- Lid of a racing quadcopter's body; it ties four posts together and steadies the camera and the antenna.
- Datum: centre between the rotors, nose toward -y.
- Posts with M2 screws at (±12.5, -28) and (±11.75, 33).
- Two upright camera plates at x = ±10.25, y = -20.5 enter from below with tabs 5 mm long, 1.5 thick and 1.4 high.
- The camera's lens, 11.6 mm across and on the centre line, rises through the lid's plane ahead of y = -15 when tilted fully up.
- An antenna stem of 3.6 mm, leaning 25° aft, crosses the underside at (0, 35.2).
- The antenna's holder has two pegs, 3.3 × 2.1 mm and 1.4 high, at (±6.4, 32).
- The hot can of a video transmitter, 13 × 12 mm, lies 6 mm below, centred on (0, 6.5).
- Upside-down landings put up to 100 N on a corner.
- A receiver, 15 × 11 mm, is taped beneath at (0, -5.5).
- 2,000 a year.

The lid closes a box whose posts carry the upright loads, so it can be thin. I rout it from 1.5 mm carbon-fibre epoxy laminate (3K twill), just thicker than the 1.4 mm tabs and pegs, which therefore stay below its top face.

The front is a fork. Its notch is 16.4 mm wide and leaves 2.4 mm on each side of the lens. A 6 mm notch at the tail lets the leaning stem through from behind, so the lid lifts off with the antenna in place.

Slots of 6.1 × 1.6 mm take the camera plates' tabs, and slots of 3.4 × 2.2 mm take the pegs with 0.1 mm of play. A 13.5 × 8.6 mm window opens over the transmitter to let heat out. Two more cross slots lie behind it.

The sides draw in to a waist 24.8 mm wide. The narrowest web, 1.25 mm between a tab slot and the camera notch, is the place to watch after a crash.

CAD program (build123d, mm):

```python
"""Top plate."""

from build123d import *

SIDES = (1, -1)
M2_CLEAR = 2.2
FRONT_POST, REAR_POST = (12.5, -28), (11.75, 33)
POSTS = [(s * x, y) for x, y in (FRONT_POST, REAR_POST) for s in SIDES]
TOP_T, TOP_CORNER_R = 1.5, 1.1
TOP_HALF = [(0, -15), (8.2, -15), (8.2, -26.8), (9.7, -28.8), (9.7, -31.4), (14.3, -31.4), (15.8, -29.5), (15.8, -3.5), (12.4, 0.5),
            (12.4, 24), (14.7, 29), (14.7, 36), (14.2, 41.3), (11.6, 41.3), (10.2, 37.5), (0, 37.5)]
AERIAL_NOTCH_W, AERIAL_NOTCH_Y = 6, 35.8
WINDOW_Y, WINDOW_W, WINDOW_L = 8.2, 13.5, 8.6
TOP_SLOTS, TOP_SLOT_W = [(16.2, 12.5), (20.8, 10)], 2.2  # y, length
PEG_SLOT_AT, PEG_SLOT_L = (6.4, 32), 3.4
PEG_SLOTS = [(s * PEG_SLOT_AT[0], PEG_SLOT_AT[1]) for s in SIDES]
CAMERA_W = 19
CHEEK_T = 1.5
TAB_Y = -20.5
TAB_SLOT_W = 1.6
TAB_SLOT_L = 6.1
CHEEK_X = (CAMERA_W + CHEEK_T) / 2


def corner_at(sketch, *spots):
    """The sketch's corners that lie nearest the spots."""
    return [sketch.vertices().sort_by_distance((x, y, 0))[0] for x, y in spots]


def both_sides(half):
    return half + [(-x, y) for x, y in reversed(half) if x]


def tab_slots():
    with BuildSketch(mode=Mode.PRIVATE) as slots:
        with Locations(*[(s * CHEEK_X, TAB_Y) for s in SIDES]):
            SlotOverall(TAB_SLOT_L, TAB_SLOT_W, rotation=90)
    return slots.sketch


with BuildPart() as plate:
    with BuildSketch() as outline:
        Polygon(*both_sides(TOP_HALF[1:-1]), align=None)
        fillet(outline.vertices(), TOP_CORNER_R)
        with Locations((0, AERIAL_NOTCH_Y + AERIAL_NOTCH_W / 2)):
            SlotCenterToCenter(AERIAL_NOTCH_W, AERIAL_NOTCH_W, rotation=90, mode=Mode.SUBTRACT)
        fillet(corner_at(outline, *[(s * AERIAL_NOTCH_W / 2, TOP_HALF[-1][1]) for s in SIDES]), TOP_CORNER_R / 2)
        with Locations((0, WINDOW_Y)):
            RectangleRounded(WINDOW_W, WINDOW_L, 2 * TOP_CORNER_R, mode=Mode.SUBTRACT)
        for y, length in TOP_SLOTS:
            with Locations((0, y)):
                SlotOverall(length, TOP_SLOT_W, mode=Mode.SUBTRACT)
        with Locations(*PEG_SLOTS):
            SlotOverall(PEG_SLOT_L, TOP_SLOT_W, mode=Mode.SUBTRACT)
        add(tab_slots(), mode=Mode.SUBTRACT)
    extrude(amount=TOP_T)
    with Locations(*POSTS):
        Hole(M2_CLEAR / 2)

result = plate.part
```
